This wall closes the bass half of a guitar body, between top and back. Take x from the centre line, y from the body's front and depth from the top's outer face. The outline's corners, as x, y and rounding radius, are (61, 0, 325), (154, 16, 65), (136, 185, 105), (197, 312, 155), (199, 444, 118) and (61, 480, 217) mm. The top is flat and 2.8 thick. The back is 2.5 thick, its outer face 100 deep at the front and 125 at the tail, arched across to 4,600 radius. An edging 1.5 thick and 6 tall sits flush round both outer corners. M6 neck bolts and a 6 mm wide truss rod pass on the centre line at the front; a 12 mm jack passes at the tail, 62 deep. The neck joint squeezes the front with 2.7 kN, shared with the treble half. Make 3,000 a year.

The wall must hold a curve with a 65 mm radius. Solid wood 2.5 mm thick would stretch about 2 % there and could split. Three mahogany veneers glued up in a heated form bend one by one and then lock each other.

The edges are routed afterwards: flat at the top, following the back's slope and arch below. Ledges 1.5 mm deep take the edging and leave 1 mm of wall behind it, so the plates need extra glue width from a lining inside.

At the front the wall stops 4 mm from the centre line. With its opposite half that opens 8 mm, 1 mm clear each side of the bolts and rod. At the tail it runs to the centre line and carries half of a 12.3 mm jack hole.

CAD program (CadQuery, mm):

```python
"""Bass side. It runs from top to back, flush with its linings; both plates are glued on the two, centred by their braces' ends."""

import cadquery as cq
from math import atan, degrees, sqrt

CORNERS = [(61, 0, 325), (154, 16, 65), (136, 185, 105), (197, 312, 155), (199, 444, 118), (61, 480, 217)]  # half the plan: x, y, radius
BODY_L = CORNERS[-1][1]
NECK_DEPTH, TAIL_DEPTH = 100, 125
BACK_R = 4600  # arch across the back
TOP_T = 2.8  # two quarter-sawn boards, edge-glued, sanded and braced at 6 % moisture; flat
SIDE_T, BACK_T = 2.5, 2.5  # three veneers each
BIND_T = 1.5
BIND_H = 6
SIDE_GAP = 4  # sides and top binding stop short behind the heel, for bolts and truss rod
JACK_Z = -62
JACK_HOLE = 12.3
TAPER = degrees(atan((TAIL_DEPTH - NECK_DEPTH) / BODY_L))


def plan(inset=0):
    points = [(x, y, 0) for x, y, _ in CORNERS] + [(-x, y, 0) for x, y, _ in CORNERS[::-1]]
    outline = cq.Wire.makePolygon(points, close=True)
    for x, y, radius in CORNERS:
        corners = [v for v in outline.Vertices() if abs(abs(v.X) - x) + abs(v.Y - y) < 0.01]
        outline = outline.fillet2D(radius, corners)
    if inset:
        outline = outline.offset2D(-inset)[0]
    return outline


def below_back(rise):
    """All that lies under the back's arch, raised by rise."""
    sag = BACK_R - sqrt((BACK_R - rise) ** 2 - 220 ** 2)
    return (
        cq.Workplane("XZ", origin=(0, -30, 0))
        .moveTo(-220, sag)
        .threePointArc((0, rise), (220, sag))
        .lineTo(220, -60)
        .lineTo(-220, -60)
        .close()
        .extrude(-BODY_L - 60)
        .rotate((0, 0, 0), (1, 0, 0), -TAPER)
        .translate((0, 0, -NECK_DEPTH))
    )


def band(inset, thick, top, height):
    """A hoop that follows the plan."""
    return (
        cq.Workplane("XY")
        .add(plan(inset))
        .add(plan(inset + thick))
        .toPending()
        .extrude(-height)
        .translate((0, 0, top))
    )


bass_half = cq.Workplane("XY").box(BODY_L, 3 * BODY_L, BODY_L, centered=(False, True, True))
jack_hole = cq.Workplane("XZ", origin=(0, BODY_L, JACK_Z)).circle(JACK_HOLE / 2).extrude(10, both=True)

rib = (
    band(0, SIDE_T, -TOP_T, TAIL_DEPTH)
    .intersect(bass_half)
    .cut(below_back(BACK_T))
    .cut(band(-1, BIND_T + 1, 0, BIND_H))  # ledges for the binding, cut before the box is closed
    .cut(band(-1, BIND_T + 1, 0, 2 * TAIL_DEPTH).intersect(below_back(BIND_H)))
    .cut(cq.Workplane("XY").box(2 * SIDE_GAP, 20, 3 * TAIL_DEPTH))
    .cut(jack_hole)
)

result = rib
```
